This joins a landing leg to the underside of a drone's body. Two per aircraft, 200 a year.

Datum: centre of the joint on the body's flat underside, x forward, y outward. The leg is a carbon tube, 25 x 22, ground to f9. It leans outward 22° and its upper end lies 9 mm from the datum, measured along the leg. It has a 3.1 hole in one side, 33 from that end and facing fore or aft. It must come out for replacement and must not turn, as it carries a skid.

Four M4 screws come down through the body at x ±19.5, y ±9 and project 8 mm. The body above is sealed to IP65 and has to stay so.

On touchdown the skid pushes up with 84 N per g, 196 outboard of the datum. If the aircraft lands on one end of the skid, the same force acts 280 fore or aft. Grass, water and detergent are normal.

A slanted foot turns the flat underside into the 22° lean, so the leg's bore can be plain and straight. The whole is milled from 6061, with the foot cut on an angle plate, and anodised.

Seen along the leg, the foot is 50 x 32. Sideways, 84 N x 196 mm is 16.4 N m per g. Two screws, 18 from the other two, take about 0.46 kN each. A landing on one end of the skid adds 84 N x 280 mm, or 23.5 N m per g. Fore and aft the screws are 39 apart, so this is another 0.30 kN each, and the worst screw takes 0.76 kN per g. Their threads are 9.5 deep. Round each hole a groove holds an O-ring of 1.5 cord, squeezed 23% against the body, so no water follows the screws.

The boss is 31 across and takes in 45 mm of leg. A carbon tube shouldn't be bitten by a set screw alone, so the boss is slit 1.2 wide and an M4 screw in a lug pinches it all round. The bore is 25 H7: with an f9 tube the play is at most 0.09, which the pinch can close. A small M3 screw through the wall keeps the leg from turning.

CAD program (CadQuery, mm):

```python
"""Leg socket. The origin is the brief's datum, but z runs down along the leg, x along the skid, and y inward, square to the leg."""

import math
import cadquery as cq

M4_CLEAR = 4.5
LEAD_IN = 0.4
UNDER = 503
SPLAY = 22
LEG_D = 25
LEG_L = 500
CAP_D = 36
LEG_BORE = LEG_D
LEG_SPAN = (UNDER - CAP_D / 2) / math.cos(math.radians(SPLAY))
FOOT_SIZE, FOOT_H, FOOT_SCREW, FOOT_TAP = (50, 32), 17, (19.5, 9), 9.5
FOOT_GROOVE = (8.5, 1.15)
LEG_BOSS_D, LEG_BOSS_H, LEG_LUG, LEG_PINCH, LEG_PINCH_SEAT, SLIT_W = 31, 54, (25, 8), (19.5, 42), 8, 1.2
TEE_FLOOR = 14
WEB_R = 4.5
LEG_SEAT = LEG_SPAN - TEE_FLOOR - LEG_L
SLIT_SAW_D, LEG_SLIT_FROM = 63, FOOT_H + 2
SLIT_CENTRE = LEG_D / 2 - 10 + SLIT_SAW_D / 2

FOOT_FACE = cq.Plane(
    origin=(0, 0, 0),
    xDir=(1, 0, 0),
    normal=(0, math.sin(math.radians(SPLAY)), math.cos(math.radians(SPLAY))),
)


def beside(y):
    """A workplane square to y, facing -y; its axes are x and z."""
    return cq.Workplane("XZ", origin=(0, y, 0))


c = LEAD_IN

foot = (
    cq.Workplane("XY", origin=(0, 0, FOOT_H))
    .rect(*FOOT_SIZE)
    .extrude(-2 * FOOT_H)
    .edges("|Z")
    .fillet(4)
    .cut(cq.Workplane(FOOT_FACE).rect(2 * FOOT_SIZE[0], 3 * FOOT_SIZE[1]).extrude(-3 * FOOT_H))
)

# A round boss with a pinch lug toward +x.
boss = (
    cq.Workplane("XY", origin=(0, 0, FOOT_H))
    .circle(LEG_BOSS_D / 2)
    .extrude(LEG_BOSS_H - FOOT_H)
    .union(
        cq.Workplane("XY", origin=(0, 0, FOOT_H))
        .moveTo(LEG_LUG[0] / 2, 0)
        .rect(LEG_LUG[0], 2 * LEG_LUG[1])
        .extrude(LEG_BOSS_H - FOOT_H)
    )
    .edges("|Z")
    .edges("<X")
    .fillet(WEB_R)
)

leg_bore = (
    cq.Workplane("XZ")
    .polyline([
        (0, LEG_SEAT),
        (LEG_BORE / 2, LEG_SEAT),
        (LEG_BORE / 2, LEG_BOSS_H - c),
        (LEG_BORE / 2 + c, LEG_BOSS_H),
        (0, LEG_BOSS_H),
    ])
    .close()
    .revolve(360, (0, 0), (0, 1))
)

# What the slitting saw takes: it comes in from the mouth and runs out through the lug.
slit = (
    cq.Workplane("XZ")
    .moveTo(SLIT_CENTRE, (LEG_SLIT_FROM + LEG_BOSS_H) / 2 + SLIT_SAW_D / 2)
    .slot2D(LEG_BOSS_H - LEG_SLIT_FROM + SLIT_SAW_D, SLIT_SAW_D, 90)
    .extrude(SLIT_W / 2, both=True)
)

result = (
    foot.union(boss)
    .cut(leg_bore)
    .cut(slit)
    .cut(beside(FOOT_SIZE[1]).moveTo(*LEG_PINCH).circle(4 / 2).extrude(2 * FOOT_SIZE[1]))
    .cut(beside(0).moveTo(*LEG_PINCH).circle(M4_CLEAR / 2).extrude(FOOT_SIZE[1]))
    .cut(beside(-LEG_LUG[1]).moveTo(*LEG_PINCH).circle(LEG_PINCH_SEAT / 2).extrude(FOOT_SIZE[1]))
    .cut(cq.Workplane("YZ").moveTo(0, LEG_PINCH[1]).circle(3 / 2).extrude(-LEG_BOSS_D))
)

for d, depth in (FOOT_GROOVE, (4, FOOT_TAP), (3.3, FOOT_TAP + 2)):
    result = result.cut(
        cq.Workplane(FOOT_FACE)
        .rarray(2 * FOOT_SCREW[0], 2 * FOOT_SCREW[1], 2, 2)
        .circle(d / 2)
        .extrude(depth)
    )
```
